The inner ends of a rover's tubular suspension arms swing on plain bushes. Design the housing that joins one arm tube to its bushes.

- Two flanged plastic bushes enter from opposite ends. Each is 24 mm outside with a 0.09 mm press allowance, and 16 mm long under a flange 30 mm across and 2.8 mm thick.
- The bushes run on a fixed sleeve 44 mm long. About 0.4 mm of end play must remain over the two flanges.
- The arm is a steel tube, 22 mm outside with a 2 mm wall. It meets the housing from the side and is welded to it.
- Braking and striking edges give up to 3 kN across the pivot and 2 kN along it.
- The arm swings 9° each way, in mud and water.
- 160 a year.

End play fixes the length: 44 - 2 × 2.8 - 0.4 = 38 mm. The two bushes fill 32 mm of that, so they can't meet in the middle before their flanges seat.

A plain ring turned from S355 bar does the job and welds well to the arm. I make it 32 mm outside, slightly larger than the 30 mm flanges, so each flange is backed by steel when it takes the 2 kN thrust. With the finished 24 mm bore the wall is 4 mm, twice that of the tube, which gives the weld a solid base.

Welding on one side will still pull the bore out of round. The bore is therefore turned to 23.5 mm, and reamed to 24 mm once the arm is complete. Turned to 24 mm at once, it would leave the reamer nothing to cut where the weld has pulled it wide; now there is 0.25 mm all round. The mouths are chamfered out to 25 mm, 0.75 mm deep, of which reaming leaves 0.5 mm to lead the bushes in. Chamfers of 0.5 mm remove the sharp outer edges.

CAD program (FreeCAD, mm):

```python
"""Pivot eye."""

import FreeCAD as App
import Part
from FreeCAD import Vector

EYE_D = 32
EYE_L = 38
BUSH_D = 24
REAMING_STOCK = 0.5  # on the bore's diameter


def about_x(half):
    """A whole outline from its half at +y."""
    return half + [(x, -y) for x, y in reversed(half)]


def half_section(points):
    """The half section (radius, z) of a round piece."""
    corners = [Vector(x, 0, z) for x, z in points]
    return Part.Face(Part.makePolygon(corners + corners[:1]))


def make_pivot_eye():
    """As turned; the bore is reamed to the bushes' diameter once the arm is welded."""
    r, half = EYE_D / 2, EYE_L / 2
    bore, mouth = (BUSH_D - REAMING_STOCK) / 2, BUSH_D / 2 + 0.5
    section = half_section(about_x([(bore, half - (mouth - bore)), (mouth, half), (r - 0.5, half), (r, half - 0.5)]))
    return section.revolve(Vector(0, 0, 0), Vector(0, 0, 1), 360)


result = make_pivot_eye()
Part.show(result)
```
